One of the two actuators at a robotic index finger's knuckle moves this rod, which ends at a ball joint. 300 are needed a year.

Datum: the actuator's rear pin; x along the rod, given with the finger straight and not swung.

- Slides in a bush of 8 mm bore, from x = 58 to 62.
- Draws in by up to 11.5 mm from there, and runs out by up to 0.4 mm.
- A fixed guide pin, 2.02 mm across, stands at x = 56.7 with its tip 3.4 mm from the axis; it must stop the rod turning.
- Holds two nuts, threaded M5 x 0.8 outside, between x = 54.5 and 59.5.
- An M3 screw passes through the nuts and ends at x = 60; it does not move along x.
- The ball link has an M2 internal thread and a 3.2 mm shank, whose rear face is at x = 74.
- Load: 170 N, pull or push.

As the rod draws in, the fixed screw reaches up to 11.5 mm deeper into it. The rod is therefore hollow to x = 72.2, which leaves 0.7 mm ahead of the screw's end. The bore is 4.2 mm, the tapping size for the nuts' M5 thread, so one drill serves both.

The body is 7.95 mm across for the 8 mm bush. A keyway 2.1 mm wide takes the guide pin. Its floor is 3.3 mm from the axis, which leaves 0.8 mm of wall over the M5 thread, and it runs to x = 69.9 so that the pin never meets its end.

At the front an M2 stud takes the link, which seats on the rod's flat end. The stud's relief is 1.5 mm across, the weakest section: 170 N on 1.77 mm² is 96 MPa. Stainless 303 carries that, resists rust and turns well. The rod is turned, drilled and tapped from the bar, and the keyway is milled.

The model, in build123d:

```python
"""Ball rod."""

import math
from collections import namedtuple
from build123d import *

Ball = namedtuple("Ball", "d stand neck thread reach flats eye width shank")  # a ball joint's stud and link
PIN_RUN = 2.015
LEAD_IN = 0.3
ROD_D = 8
TANG_R = 2.3
NUT_D = 5
NUT_PITCH = 0.8
NUT_X = (54.5, 59.5)
GUIDE_X = 56.7
KEYWAY_FLOOR = 3.3
ROD_X, ROD_SEAM_X, BLADE_W = (54.5, 74), 71.5, 2.6
BALL_THREADS = {2: (0.4, 1.5), 3: (0.5, 2.3)}  # M2 and M3: the pitch, and the relief on a rod's stud
INDEX_BALL = Ball(4, 2.9, 1.8, 2, 3, 3, 5.4, 2, 3.2)


def outline(*points):
    """A face through (x, y) or (x, y, corner radius)."""
    spots, edges, ends = [Vector(*p[:2]) for p in points], [], []
    for k, p in enumerate(points):
        at = spots[k]
        a, b = (spots[k - 1] - at).normalized(), (spots[(k + 1) % len(spots)] - at).normalized()
        if len(p) == 2:
            ends.append((at, None, at))
            continue
        half = math.acos(a.dot(b)) / 2
        ends.append((at + a * (p[2] / math.tan(half)), at + (a + b).normalized() * (p[2] / math.sin(half) - p[2]), at + b * (p[2] / math.tan(half))))
    for k, (first, middle, last) in enumerate(ends):
        if (first - ends[k - 1][2]).length > 1e-6:
            edges.append(Edge.make_line(ends[k - 1][2], first))
        if middle is not None:
            edges.append(Edge.make_three_point_arc(first, middle, last))
    face = Face(Wire(edges))
    return face if face.normal_at().Z > 0 else -face


def oblong(x0, x1, y0, y1, r=0):
    return outline(*[(x, y, r)[:3 if r else 2] for x, y in ((x0, y0), (x1, y0), (x1, y1), (x0, y1))])


def disc(x, y, d):
    return Face(Wire.make_circle(d / 2, Plane((x, y, 0))))


def along_x(face, x0, x1, mode=Mode.ADD):
    """Extrudes a (y, z) sketch."""
    return extrude(face.moved(Plane.YZ.offset(x0).location), x1 - x0, dir=(1, 0, 0), mode=mode)


def along_y(face, y0, y1, mode=Mode.ADD):
    """Extrudes an (x, z) sketch."""
    return extrude(face.moved(Plane.XZ.offset(-y0).location), y1 - y0, dir=(0, 1, 0), mode=mode)


def along_z(face, z0, z1, mode=Mode.ADD):
    """Extrudes an (x, y) sketch."""
    return extrude(face.moved(Pos(0, 0, z0)), z1 - z0, dir=(0, 0, 1), mode=mode)


def turned(*points, mode=Mode.ADD):
    """Revolves a profile of (x, diameter) about x."""
    return revolve(outline(*[(x, d / 2) for x, d in points]), Axis.X, mode=mode)


def cross_holes(d, *spots):
    for x, z in spots:
        along_y(disc(x, z, d), -20, 20, Mode.SUBTRACT)


def rod_blank(eye=None, ball=INDEX_BALL, tail=0):
    """eye: where the rod's pin lies; without one it ends in the thread for ball's link. tail: what it has more at its inner end."""
    x0, x1, floor, d, bore, tapped = ROD_X[0] - tail, ROD_X[1], ROD_X[1] - 1.8, ROD_D - 0.05, NUT_D - NUT_PITCH, NUT_X[1] + 2 - tail
    stud, (_, relief) = ball.thread, BALL_THREADS[ball.thread]
    front = [(x1 - LEAD_IN, d), (x1, d - 2 * LEAD_IN)]
    front += [(x1, 5.6), (eye + TANG_R, 5.6), (eye + TANG_R, 0)] if eye else [(x1, relief), (x1 + 2, relief), (x1 + 2, stud), (x1 + 4.7, stud), (x1 + 5, stud - 0.6), (x1 + 5, 0)]
    with BuildPart() as part:
        turned((floor, 0), (floor, bore), (tapped, bore), (tapped, NUT_D), (x0, NUT_D), (x0, d - 2 * LEAD_IN), (x0 + LEAD_IN, d),
               (ROD_SEAM_X - 0.5, d), (ROD_SEAM_X - 0.5, d - 0.6), (ROD_SEAM_X + 0.5, d - 0.6), (ROD_SEAM_X + 0.5, d), *front)
    return part.part


eye = None
ball = INDEX_BALL
tail = 0

with BuildPart() as part:
    add(rod_blank(eye, ball, tail))
    along_z(oblong(ROD_X[0] - 3, GUIDE_X + 13.2, -1.05, 1.05, 1.04), -10, -KEYWAY_FLOOR, Mode.SUBTRACT)
    if eye:
        end = eye + TANG_R
        along_x(disc(0, 0, 10), ROD_X[1], 90, Mode.SUBTRACT)
        along_y(outline((ROD_X[1], -TANG_R), (end, -TANG_R, TANG_R - 0.1), (end, TANG_R, TANG_R - 0.1), (ROD_X[1], TANG_R)), -BLADE_W / 2, BLADE_W / 2)
        cross_holes(PIN_RUN, (eye, 0))

result = part.part
```
